- One of a pair that hangs a floodlight under a round crossbar on a drone's landing gear.
- Crossbar: 20 mm aluminium tube, free at one end when the clamp goes on.
- Lamp: 0.17 kg, with two lugs whose outer faces are 26 mm apart. Each lug has an M3 thread on the lamp's tilt axis, which lies 22 mm below the bar's axis.
- The lamp's aim is set by hand, both round the bar and about the tilt axis, and must then stay.
- Load: 3.4 N on the pair in a 2 g landing, plus constant rotor vibration.
- Fertiliser, pesticide, daily hosing.
- 60,000 a year.

Almost no load, but the aim has to hold under vibration, so I want grip on the bar. A split ring in PA6-GF30 gives that, and is cheap to mould at 60,000 a year. It slides over the bar's open end, so it needs no hinge or second half.

The ring is 8 mm wide with about 3 mm of wall beside the bar. A 1.4 mm slit runs up between two ears, and an M3 screw with a lock nut, 17 mm above the bar's axis, draws it shut. Below, a tongue carries a 3.4 mm hole at 22 mm for the lamp's screw; a second hole of that size lies at 15 mm.

The mould parts in the middle of the width. The outside has 1° of draft and the bores 0.6°, which opens the ring by less than 0.1 mm at its faces. The screw hole lies across the draw, so it is drilled afterwards rather than paid for with a slide.

CAD program (FreeCAD, mm):

```python
"""Lamp clamp, about the crossbar's axis: Z runs along the bar, and Y points up, away from the lamp."""

import math
import FreeCAD as App
import Part
from FreeCAD import Vector

DRAFT = 1.0
BORE_DRAFT = 0.6
CLEAR = {3: 3.4, 4: 4.5, 5: 5.5, 6: 6.6, 8: 9.0}
UP, DOWN = Vector(0, 0, 1), Vector(0, 0, -1)
SIDES = (1, -1)
CROSSBAR_D = 20
LAMP_DROP = 22


def outline(corners, z, inset=0.0):
    """A wire at height z from counterclockwise corners (x, y, radius), drawn in by inset."""
    arcs = []
    for before, here, after in zip(corners[-1:] + corners[:-1], corners, corners[1:] + corners[:1]):
        at = Vector(here[0], here[1], z)
        come = (at - Vector(before[0], before[1], z)).normalize()
        go = (Vector(after[0], after[1], z) - at).normalize()
        turn = math.atan2(come.cross(go).z, come.dot(go))
        inward = Vector(-come.y - go.y, come.x + go.x, 0).normalize()
        at = at + inward * (inset / math.cos(turn / 2))
        radius = math.copysign(here[2] - inset * math.copysign(1, turn), turn)
        run = radius * math.tan(turn / 2)
        middle = at + inward * (radius * (1 / math.cos(turn / 2) - 1))
        arcs.append((at - come * run, middle, at + go * run))
    edges = []
    for (start, middle, end), following in zip(arcs, arcs[1:] + arcs[:1]):
        edges.append(Part.Arc(start, middle, end).toShape())
        edges.append(Part.makeLine(end, following[0]))
    return Part.Wire(edges)


def both_ways(corners):
    """Half an outline and its mirror image."""
    return [(-x, y, radius) for x, y, radius in corners] + corners[::-1]


def slope(angle):
    return math.tan(math.radians(angle))


def prism(corners, z0, z1, draft):
    """An outline extruded from z0 to z1, narrowing by the draft as it goes."""
    first = outline(corners, z0)
    last = outline(corners, z1, abs(z1 - z0) * slope(draft))
    return Part.makeLoft([first, last], True, True)


def peg(at, d, z0, z1, draft):
    """A round of diameter d at z0 that narrows toward z1."""
    height = abs(z1 - z0)
    return Part.makeCone(d / 2, d / 2 - height * slope(draft), height, Vector(*at, z0), UP if z1 > z0 else DOWN)


LAMP_CLAMP_SCREW = Vector(4.5, 17, 0)
machined = True

corners = both_ways([(4.5, 23, 2), (4.5, 12.5, 1), (13, 8, 9), (13, -8, 9), (5, -13, 2), (5, -LAMP_DROP - 5, 4)])
upper, lower = [prism(corners, 0, s * 4, DRAFT) for s in SIDES]
clamp = upper.fuse(lower).removeSplitter()

# The slot widens from the parting to both faces
half = 0.7 + 4 * slope(BORE_DRAFT)
section = [(half, -4), (0.7, 0), (half, 4), (-half, 4), (-0.7, 0), (-half, -4), (half, -4)]
slot = Part.Face(Part.makePolygon([Vector(x, 5, z) for x, z in section])).extrude(Vector(0, 25, 0))

clamp = clamp.cut([peg((0, 0), CROSSBAR_D, 0, s * 4, -BORE_DRAFT) for s in SIDES])
clamp = clamp.cut(slot)
clamp = clamp.cut([peg((0, y), CLEAR[3], 0, s * 4, -BORE_DRAFT) for s in SIDES for y in (-LAMP_DROP, -15)])
if machined:
    # The screw hole runs right through, from 1 mm outside the clamp
    clamp = clamp.cut(Part.makeCylinder(CLEAR[3] / 2, 11, LAMP_CLAMP_SCREW + Vector(1, 0, 0), Vector(-1, 0, 0)))

result = clamp
Part.show(result)
```
